- Makes the rotor of a small slip ring turn with a panning camera stage, so that its wires carry no torque.
- Datum: pan axis, x = y = 0; mounting face z = 0, with the part below it.
- Rotor stub: 5 mm diameter with two flats 4 mm apart, facing ±x. It reaches from z = 1.5 down to z = -3.
- Two 1.7 mm leads come out of the stub's end, already fitted with their plugs.
- The stage offers two bosses at x = ±5, y = -17, for 2.2 x 6.5 mm tapping screws.
- A motor body stands beyond y = 8.
- Load: only the slip ring's drag.
- Inside a closed camera; 100 needed a year.

Only a light drag has to be carried, so a flat piece of printed PA12, 2.5 mm thick, is enough. It needs no tool at 100 a year. Its outline runs from an 11 mm round at the stub to two 6 mm rounds at the screws, and ends at y = 5.5, clear of the motor.

The hole follows the stub's flats with 0.15 mm of play a side. It turns the rotor but does not force it sideways, since the slip ring has its own bearings.

A slit 2.2 mm wide opens the hole toward +y. The 1.7 mm leads go in through it one after the other, so their plugs need not come off. The screws keep 4 mm of their length for the bosses.

The part in build123d (millimetres):

```python
"""Rotor fork. Turns the slip ring's rotor with the yoke, so that its leads carry no torque. The leads go in through the slit."""

from build123d import *

SLIP_ROTOR = (5, 4, 4.5)
FORK_T = 2.5
FORK_SCREWS = [(-5, -17), (5, -17)]
PRINTED_PLAY = 0.15


def rotor_section(play=0):
    """The slip ring's stub, with its two flats."""
    with BuildSketch() as section:
        Circle(SLIP_ROTOR[0] / 2 + play)
        Rectangle(SLIP_ROTOR[1] + 2 * play, 2 * SLIP_ROTOR[0], mode=Mode.INTERSECT)
    return section.sketch


with BuildPart() as fork:
    with BuildSketch() as plan:
        Circle(5.5)
        with Locations(*FORK_SCREWS):
            Circle(3)
        make_hull(plan.edges())
        with Locations(*FORK_SCREWS):
            Circle(1.2, mode=Mode.SUBTRACT)
        add(rotor_section(PRINTED_PLAY), mode=Mode.SUBTRACT)
        Rectangle(2.2, 6, align=(Align.CENTER, Align.MIN), mode=Mode.SUBTRACT)
    extrude(amount=-FORK_T)

result = fork.part
```
